The pilot plugs in a quadcopter's battery before each flight and unplugs it after. This part holds the socket up behind the pack. Datum: the deck's top, centreline, y rearward from midway between the motor lines; mm.

- Socket: 10.2 × 5.2 × 10 deep, its mouth at y = 49, 31.5 above the deck, leaning 15° rearward. Its rear face has a groove 0.6 deep, 7.7 to 9.3 below the mouth.
- Ahead of it stands a capacitor, 8 across and 14 long. Both are already soldered to each other and to their leads when fitted.
- The leads go down through a deck opening 11 wide, from y = 31 to the deck's end at 46.2. The deck is 1.5 thick.
- An antenna's mast, 6.8 wide, climbs rearward at 34° through the tail of that opening. Its upper face passes the deck's top at y = 45.1.
- M2 screws at (±10, 43).
- The pack ends at y = 30.7.
- It takes hand pushes and pulls, also straight down.
- 300 a year; no mould.

Pushing and pulling on a tall, leaning socket tries to tip its holder off the deck. A push straight down lands at y = 49, 6 mm behind the screws, and lifts the front. So a hook, 8 mm wide, reaches 2.2 mm under the deck's edge at y = 31, while two screws hold the tail of a 1.5 mm flange. Between them the flange stops 1.4 mm short of the deck's end, to clear the antenna's mast.

The hollow shape with its hook and latch is printed in PA12 powder, as no mould is allowed. Walls are 1.1 mm.

The socket drops into a pocket with 0.15 mm of play a side and rests on a ledge, which takes the push. A latch in the rear wall takes the pull: its barb catches 0.4 mm deep in the groove. The latch is 0.9 mm thick and 6.5 mm long, so snapping in strains it by 3 × 0.9 × 0.4 / (2 × 6.5²) = 1.3 %.

The capacitor has its own round pocket. A 4 mm slot joins the two, so both go in from above already soldered.

The part in build123d (millimetres):

```python
"""Plug boot. Holds the XT30 and its capacitor above the deck. They go in from above, already soldered to their leads.
Here z = 0 is the floor on which the craft stands, 45.5 below the deck's top (DECK_Z)."""

from build123d import *

PRINT_CLEAR = 2.4  # for an M2 screw in a printed fitting
FOOT_H, ARM_T, PLATE_T = 17.5, 3.0, 1.5
MAIN_Z = FOOT_H + ARM_T
BAY_Z, BAY_H = MAIN_Z + PLATE_T, 22.0
TOP_Z = BAY_Z + BAY_H
DECK_Z = TOP_Z + PLATE_T
FITTING_T = 1.5  # flanges of the printed fittings
TAIL_POST = (10.0, 43.0)
TAIL_Y = 46.2
PRINT_PLAY = 0.3  # between a printed fitting and what it holds or stands under
LEAD_NOTCH_Y = 31.0
XT_Y, XT_Z, XT_LEAN = 49.0, 77.0, 15.0
XT_W = 10.2
XT_T = 5.2
XT_L = 10.0
XT_GROOVE_Z = -9.3
XT_GROOVE_W = 1.6
CAP_D, CAP_L, CAP_AHEAD, CAP_DOWN = 8.0, 14.0, 7.6, 1.2
BOOT_WALL, BOOT_PLAY, BOOT_DOWN, BOOT_KNEE, BOOT_L, BOOT_TOE = 1.1, PRINT_PLAY / 2, 1.5, 17.0, 34.0, 5.6
HOOK_W, HOOK_T, HOOK_REACH, HOOK_RISE = 8.0, 3.5, 2.5, 6.0
LATCH_W, LATCH_T, LATCH_ROOT, LATCH_SLIT, LATCH_CATCH, PIGTAIL_SLOT = 5.6, 0.9, -2.7, 0.6, 0.4, 4.0
HANGING = (Align.CENTER, Align.CENTER, Align.MAX)


def pairs(*points):
    """Each point of the left side, and its twin on the right."""
    return [(side * x, y) for x, y in points for side in (1, -1)]


def both_sides(half):
    return half + [(-x, y, r) for x, y, r in reversed(half)]


def outline(corners):
    """A face from corners (x, y, radius)."""
    with BuildLine(mode=Mode.PRIVATE) as line:
        FilletPolyline(*[c[:2] for c in corners], radius=[c[2] for c in corners], close=True)
    face = Face(line.wire())
    return face if face.normal_at().Z > 0 else -face


XT_PLANE = Plane(Pos(0, XT_Y, XT_Z) * Rot(-XT_LEAN, 0, 0))

half, back = XT_W / 2 + BOOT_PLAY + BOOT_WALL, XT_T / 2 + BOOT_PLAY + BOOT_WALL
front = CAP_AHEAD + CAP_D / 2 + BOOT_PLAY + BOOT_WALL

def section(ahead, radius, wall=0.0):
    return outline(both_sides([(half - wall, wall - ahead, radius - wall), (half - wall, back - wall, 2 - wall)]))

with BuildPart() as part:
    for down, ahead, radius in ((BOOT_DOWN, front, 6), (BOOT_KNEE, front, 6), (BOOT_L, BOOT_TOE, 4)):
        with BuildSketch(XT_PLANE.offset(-down)):
            add(section(ahead, radius))
    loft(ruled=True)
    split(bisect_by=Plane.XY.offset(DECK_Z))
    with BuildSketch(Plane.XY.offset(DECK_Z)):
        add(outline(both_sides([(7.5, 33.5, 3), (13.2, 40.5, 3), (13.2, TAIL_Y, 2.8), (7, TAIL_Y, 1), (5, TAIL_Y - 1.4, 1)])))
        with Locations(*pairs(TAIL_POST)):
            Circle(PRINT_CLEAR / 2, mode=Mode.SUBTRACT)
    extrude(amount=FITTING_T)
    with BuildSketch(Plane.YZ):  # a hook under the deck, against a push on the plug
        face, under = LEAD_NOTCH_Y + PRINT_PLAY, TOP_Z - PRINT_PLAY
        add(outline([(face, DECK_Z + HOOK_RISE, 0), (face, under, 0), (face - HOOK_REACH, under, 0), (face - HOOK_REACH, under - FITTING_T, 0),
                     (face + HOOK_T, under - FITTING_T, 1), (face + HOOK_T, DECK_Z + HOOK_RISE, 0)]))
    extrude(amount=HOOK_W / 2, both=True)
    for down, ahead, radius in ((CAP_DOWN + CAP_L, front - 1.5, 6), (BOOT_L + 1, BOOT_TOE - 0.6, 4)):
        with BuildSketch(XT_PLANE.offset(-down)):
            add(section(ahead, radius, BOOT_WALL))
    loft(ruled=True, mode=Mode.SUBTRACT)
    with Locations(XT_PLANE):
        Box(XT_W + 2 * BOOT_PLAY, XT_T + 2 * BOOT_PLAY, XT_L, align=HANGING, mode=Mode.SUBTRACT)
        Box(XT_W - 1.4, XT_T - 1.2, BOOT_KNEE, align=HANGING, mode=Mode.SUBTRACT)
        with Locations((0, -CAP_AHEAD)):
            Cylinder(CAP_D / 2 + BOOT_PLAY, CAP_DOWN + CAP_L, align=HANGING, mode=Mode.SUBTRACT)
        Box(PIGTAIL_SLOT, CAP_AHEAD, BOOT_KNEE, align=(Align.CENTER, Align.MAX, Align.MAX), mode=Mode.SUBTRACT)  # for the capacitor's leads
    # A latch hangs in the rear wall; a pull on the socket turns its barb deeper into the groove.
    inner, barb = back - BOOT_WALL, XT_GROOVE_Z + 0.1
    with Locations(XT_PLANE.location * Pos(0, inner, LATCH_ROOT)):
        Box(LATCH_W + 2 * LATCH_SLIT, BOOT_WALL, LATCH_ROOT - barb + LATCH_SLIT, align=(Align.CENTER, Align.MIN, Align.MAX), mode=Mode.SUBTRACT)
    with BuildSketch(Plane(XT_PLANE.origin, x_dir=XT_PLANE.y_dir, z_dir=XT_PLANE.x_dir)):
        tip = XT_T / 2 - LATCH_CATCH
        add(outline([(inner, LATCH_ROOT, 0), (inner, barb + XT_GROOVE_W, 0), (tip, barb + 0.3, 0), (tip, barb, 0), (inner + LATCH_T, barb, 0), (inner + LATCH_T, LATCH_ROOT, 0)]))
    extrude(amount=LATCH_W / 2, both=True)

result = part.part
```
